- Fourteen of these hold the lid on a pool robot's sealed motor box; 420,000 are needed a year.
- At each place two flanges lie on each other: 4.4 mm below the seam and 4.2 mm above it, 8.6 mm together. Under the lower one, a sloping root starts 6.8 mm in from the edge.
- The upper 0.8 mm is a raised pad, 20 mm long, which reaches from 0.15 to 7 mm in from the flanges' edge. Ribs just beyond its ends stop sideways movement.
- An O-ring 550 mm long pushes the flanges apart with an estimated 1 N/mm, so each place holds about 40 N for years.
- Chlorinated water, up to 5 m deep.
- Fitted by hand from the side, without tools; removable for repair.

Forty newtons held for years makes creep the main risk, so the clip is polypropylene with 30% glass, moulded in one shot. Steel spring clips would need a grade that stands chlorine.

It is a C section, 20 mm long. In the middle the jaws stand 8.56 mm apart, 0.04 mm less than the flanges, so they start tight there; the draft widens the gap to 8.75 mm at the ends. The upper jaw has a hook that drops 0.7 mm behind the pad. Sloped tips on both jaws spread the clip as it is pushed on.

The back is 3 mm thick in the middle and 2.8 mm at the ends, 2.9 mm on average. If the load sits at the pad's far edge, 9.3 mm from the middle of the back, bending is 372 N mm over 28 mm³. With the direct pull that makes about 14 MPa. Both inner corners have a 0.7 mm radius, since the stress gathers there. The ends are drafted both ways from the middle, where the mould parts.

The part in FreeCAD (millimetres):

```python
"""Housing clip. Its origin lies on the flanges' edge at the seam; X points out, Y up and Z along the edge."""

import math

import FreeCAD as App
import Part
from FreeCAD import Vector

LEAST_DRAFT = 0.55
PRESS = 0.08  # the gap between the jaws is half of this less than the flanges' thickness
FLANGE_T = 4.4
COVER_FLANGE_T = 3.4
BEAD = 0.8
CLIP_LENGTH = 20

top, low, back = COVER_FLANGE_T + BEAD - PRESS / 2, -FLANGE_T, 0.8
section = [Vector(x, y, 0) for x, y in (
    (back, top), (-7.15, top), (-7.2, top - BEAD + 0.1), (-8, top - BEAD + 0.1), (-9.8, top + 0.6), (-9.8, top + 1.6), (1, top + 3.4),
    (3.8, top + 1), (3.8, low - 1), (1, low - 3.4), (-6.5, low - 1.9), (-6.5, low - 0.7), (-5.3, low), (back, low))]

axis = Vector(0, 0, 1)
rise = axis * (CLIP_LENGTH / 2)
inset = CLIP_LENGTH / 2 * math.tan(math.radians(LEAST_DRAFT))
count = len(section)

# normals of the section's sides, into the material
normals = [(section[(i + 1) % count] - section[i]).cross(axis).normalize() for i in range(count)]

faces = []
rim = []
corners = []  # the slanted lines where the side before and the side after each corner end
for i, point in enumerate(section):
    before, after = normals[i - 1], normals[i]
    mitre = (before + after) * (1 / (1 + before.dot(after)))
    if before.cross(after).z > 0:
        # inner corners widen as cones towards the clip's ends
        radius = 0.7 if abs(point.x - back) < 0.1 else 0
        centre = point - mitre * radius
        end_radius = radius + inset
        first = (centre + before * radius, centre + before * end_radius + rise)
        second = (centre + after * radius, centre + after * end_radius + rise)
        angle = math.degrees(before.getAngle(after))
        faces.append(Part.makeLine(*first).revolve(centre, axis, angle))
        middle = centre + (before + after).normalize() * end_radius + rise
        rim.append(Part.Arc(first[1], middle, second[1]).toShape())
    else:
        first = second = (point, point + mitre * inset + rise)
    corners.append((first, second))

for i in range(count):
    start, end = corners[i][1], corners[(i + 1) % count][0]
    faces.append(Part.Face(Part.makePolygon([start[0], end[0], end[1], start[1], start[0]])))
    rim.append(Part.makeLine(start[1], end[1]))
faces.append(Part.Face(Part.Wire(Part.sortEdges(rim)[0])))

faces += [face.mirror(Vector(0, 0, 0), axis) for face in faces]
clip = Part.makeShell(faces)
clip.sewShape()

result = Part.makeSolid(clip.Shells[0])
Part.show(result)
```
